An air jet enters this part, drags air out of a suction cup and leaves through a silencer. At 5 bar the jet comes from a 1.6 mm nozzle; we want about 90 Nl/min of suction and 85% vacuum.

Measure from the end face of the plastic cartridge body, toward the exhaust. The nozzle's shank, 6.04 mm across, stands out of that face for 5 mm, then tapers to 2.8 mm at its tip, 8.8 mm out. This part is carried by the shank alone. Both sit in a 16 mm reamed bore that ends at 19.3 mm. The 8 mm vacuum gallery enters it at 7.8 mm, in an undercut that ends at 13.3 mm. Vacuum and exhaust must be sealed from each other beyond it.

From 32.3 to 43.3 mm the exhaust runs through a fitting with a 9.3 mm bore. Quantity: 500 a year.

The jet has to lie on the throat's axis. So I turn the part from aluminium 6061-T6 and cut the nozzle's 6 mm seat and the throat in one chucking. The 0.04 mm interference on the shank holds it.

Suction air enters through a 4.5 mm cross hole, 7.3 mm from the datum, beside the nozzle's tapered tip. The throat is 3.7 mm wide, 5.3 times the nozzle's area, and about 19 mm long. A diffuser then widens to 5.6 mm over 11 mm, about 5° a side, to recover pressure.

A land of 15.8 mm carries a 13 x 1.5 mm O-ring centred at 15.3 mm, past the undercut and inside the reamed length. The groove's 13.6 mm root squeezes the ring by 20%. Before the land, an 11 mm waist leaves room for suction air all round. The tail is 7.5 mm across, clears the exhaust fitting by 0.9 mm all round and ends at 41.4 mm.

The part in FreeCAD (millimetres):

```python
"""Mixer. Suction chamber, mixing throat and diffuser. The end face of the cartridge body is at z = -28.68, and the exhaust lies toward -z."""

import math
import FreeCAD as App
import Part
from FreeCAD import Vector

EDGE = 0.3  # broken edges and lead-ins
REAMER_CLEAR = 0.6  # a drill goes this far past its reamer
BLOCK_RIGHT = 36.5
BORE = 16
CONNECTOR_END = 39.92
BODY_TIP, EJECTOR_TIP = CONNECTOR_END - 68.6, CONNECTOR_END - 110
BODY_D = BORE - 0.2
SEAL_ROOT = 13.6
SEAL_GROOVE = 2
MIXER_SEAL_Z = -44
SHANK = 6
MIXER_WAIST, MIXER_LAND, MIXER_TAIL = 11, (-47, -41), 7.5
SUCTION_Z, SUCTION_D, CHAMBER_Z, CHAMBER_DRILL = -BLOCK_RIGHT + 0.5, 4.5, -38.5, 5.8
THROAT, DIFFUSER, DIFFUSER_L = 3.7, 5.6, 11


def half_section(outside, inside):
    """Half section of a round piece about Z. Both lists hold (diameter, z) corners and run upward."""
    points = [Vector(d / 2, 0, z) for d, z in [*outside, *inside[::-1]]]
    return Part.Face(Part.makePolygon(points + points[:1]))


def groove(land, root, z, width):
    return [(land, z - width / 2), (root, z - width / 2), (root, z + width / 2), (land, z + width / 2)]


def foot(d, z, c=EDGE):
    """Chamfered lower end of a shaft; a negative c gives the mouth of a bore."""
    return [(d - 2 * c, z), (d, z + abs(c))]


def crown(d, z, c=EDGE):
    """Chamfered upper end of a shaft; a negative c gives the mouth of a bore."""
    return [(d, z - abs(c)), (d - 2 * c, z)]


def cone(d, angle=118):
    """Length of a drill's point."""
    return d / 2 / math.tan(math.radians(angle / 2))


MIXER_OUT = [
    *foot(MIXER_TAIL, EJECTOR_TIP), (MIXER_TAIL, MIXER_LAND[0]), (BODY_D - 1, MIXER_LAND[0]), (BODY_D, MIXER_LAND[0] + 1), *groove(BODY_D, SEAL_ROOT, MIXER_SEAL_Z, SEAL_GROOVE),
    *crown(BODY_D, MIXER_LAND[1]), (MIXER_WAIST, MIXER_LAND[1]), *crown(MIXER_WAIST, BODY_TIP)]
MIXER_IN = [
    (DIFFUSER, EJECTOR_TIP), (THROAT, EJECTOR_TIP + DIFFUSER_L), (THROAT, CHAMBER_Z - REAMER_CLEAR - cone(CHAMBER_DRILL - THROAT)), (CHAMBER_DRILL, CHAMBER_Z - REAMER_CLEAR),
    (CHAMBER_DRILL, CHAMBER_Z), (SHANK, CHAMBER_Z), *crown(SHANK, BODY_TIP, -EDGE)]

mixer = half_section(MIXER_OUT, MIXER_IN).revolve(Vector(0, 0, 0), Vector(0, 0, 1), 360)
suction = Part.makeCylinder(SUCTION_D / 2, BODY_D, Vector(-BODY_D / 2, 0, SUCTION_Z), Vector(1, 0, 0))

result = mixer.cut(suction)
Part.show(result)
```
